Connects a transformer's winding lead to the customer's wire, at 6 A continuous. Sizes in mm from the screw's axis and the top of the plastic deck.
- Below: a 7 mm square nut, flush with the deck. An M4 screw passes through from above.
- Above: a 10.5 mm square wire clamp, pressing with 1500 N between two barriers 11 apart (x ±5.5), each 3 thick and 12 long.
- The deck, 2.2 thick, has a slot under each barrier: 5.1 long, from x 6.0 to 7.0. At its top the slot curves inward through the barrier's foot, with radii of 0.7 and 1.7, and opens between the barriers, up to 0.9 above the deck.
- The lead, 2 in diameter, arrives along x at 8 below the deck, on the +x side, and is soldered.
- The part is trapped when the two halves of the case close, and must not lift or turn.
- Wire pull 80 N, along the barriers.
- 100,000 a year.

One strip of brass does the whole job: it conducts, solders well and bends without cracking. It is 0.8 mm thick throughout and comes from a progressive die.

The contact plate is 10.6 x 11 mm, to fit between the barriers and back the whole clamp. Its 4.5 mm hole clears the screw, so the clamping force goes straight through to the nut.

A 5 mm strap bends down at both sides, with an inside radius of one thickness, and enters the two slots. The barriers over its shoulders hold it down. At 4 mm² it carries 6 A at 1.5 A/mm².

The +x leg goes down 10.5 mm and has a 2.3 mm eye at 8 mm, which leaves 0.15 mm round the lead for solder. The other leg is only an anchor. At 3 mm it just passes through the deck.

CAD program (CadQuery, mm):

```python
"""Terminal."""

import cadquery as cq

TERMINAL_T, PLATE_L, PLATE_W, BLANK_R = 0.8, 10.6, 11, 0.6
THREAD_CLEAR = 4.5
STRAP_W, ANCHOR_H, TAIL_H, EYE_D, EYE_DROP = 5, 3, 10.5, 2.3, 8


def strap():
    """A terminal's section, bent down on both sides through the deck."""
    bend = PLATE_L / 2
    inner = bend + TERMINAL_T
    outer = inner + TERMINAL_T
    return (
        cq.Workplane("XZ")
        .moveTo(-outer, -ANCHOR_H)
        .lineTo(-outer, -TERMINAL_T)
        .tangentArcPoint((-bend, TERMINAL_T), relative=False)
        .lineTo(bend, TERMINAL_T)
        .tangentArcPoint((outer, -TERMINAL_T), relative=False)
        .lineTo(outer, -TAIL_H)
        .lineTo(inner, -TAIL_H)
        .lineTo(inner, -TERMINAL_T)
        .tangentArcPoint((bend, 0), relative=False)
        .lineTo(-bend, 0)
        .tangentArcPoint((-inner, -TERMINAL_T), relative=False)
        .lineTo(-inner, -ANCHOR_H)
        .close()
    )


# Contact plate, clamped between the nut and the wire
terminal = (
    cq.Workplane("XY")
    .rect(PLATE_L, PLATE_W)
    .extrude(TERMINAL_T)
    .edges("|Z")
    .fillet(BLANK_R)
)

# Solder tail and a short anchor, both held down by the barriers
terminal = terminal.union(strap().extrude(STRAP_W / 2, both=True))
eye = cq.Workplane("YZ", origin=(0, 0, -EYE_DROP)).circle(EYE_D / 2).extrude(PLATE_L)
terminal = terminal.cut(eye)
terminal = terminal.faces(">Z").workplane(origin=(0, 0, 0)).hole(THREAD_CLEAR)

result = terminal
```
